A treadle pedal rocks through 20°, up to 100 times a minute, between two of these bearing screws, which must hold it radially and endwise and let the owner take up wear. Each runs through a 21 mm long iron lug tapped M10 × 1. Measured from the lug's inner face, the pedal begins 4 mm away, with a 60° conical recess, 7.5 mm wide at its mouth and ending in a 3 mm pilot hole. At the lug's outer face a thin nut, 5 mm high, locks the setting; it is put on from the outer end. On one side of the stand a leg, 33 mm beyond that face, blocks any tool held in line. The worst foot position, a heel at the front corner, puts 260 N across one screw. The bearing is oiled by hand. 40,000 a year.

With the leg in the way, a screwdriver can't reach the end, but an open spanner can from the side. The screw therefore ends in a hexagon, 7 mm across flats and 6 mm long. Its corners measure 8.1 mm, so the M10 nut slips over it.

The 60° point has a 2 mm flat tip that enters the pilot hole, so only the cone bears. The 36 mm body is the sum of 4.7 mm in the recess, 4 mm of gap, 21 mm of lug and 5 mm of nut, with 1.3 mm to spare.

At the lug's face, 260 N × 6.3 mm = 1.6 N·m on the 8.8 mm thread root gives about 25 MPa. Wear matters more than strength, so the steel is 16MnCr5: headed, thread-rolled, then turned, case-hardened and ground at the point.

CAD program (FreeCAD, mm):

```python
"""Cone screw. z = 0 is the flat tip, and z runs toward the hexagon; the lug's inner face stands at z = 8.7."""

import FreeCAD as App
import Part
from FreeCAD import Vector
from math import cos, radians, sin, tan

CONE = tan(radians(30))
SCREW_L, POINT_TIP = 36, 2
SCREW_D = 10
SCREW_HEX = (7, 6)


def turned(profile):
    """A solid of revolution about z, from corners (radius, z)."""
    points = [Vector(r, 0, z) for r, z in profile]
    face = Part.Face(Part.makePolygon(points + points[:1]))
    return face.revolve(Vector(0, 0, 0), Vector(0, 0, 1), 360)


def pointed(d):
    r, tip = d / 2, POINT_TIP / 2
    return turned([(0, 0), (tip, 0), (r, (r - tip) / CONE), (r, SCREW_L - 0.8), (r - 0.8, SCREW_L), (0, SCREW_L)])


across, length = SCREW_HEX
corner = across / 2 / cos(radians(30))
points = [Vector(corner * cos(radians(60 * i)), corner * sin(radians(60 * i)), SCREW_L) for i in range(6)]
hexagon = Part.Face(Part.makePolygon(points + points[:1])).extrude(Vector(0, 0, length))

result = pointed(SCREW_D).fuse(hexagon).removeSplitter()
Part.show(result)
```
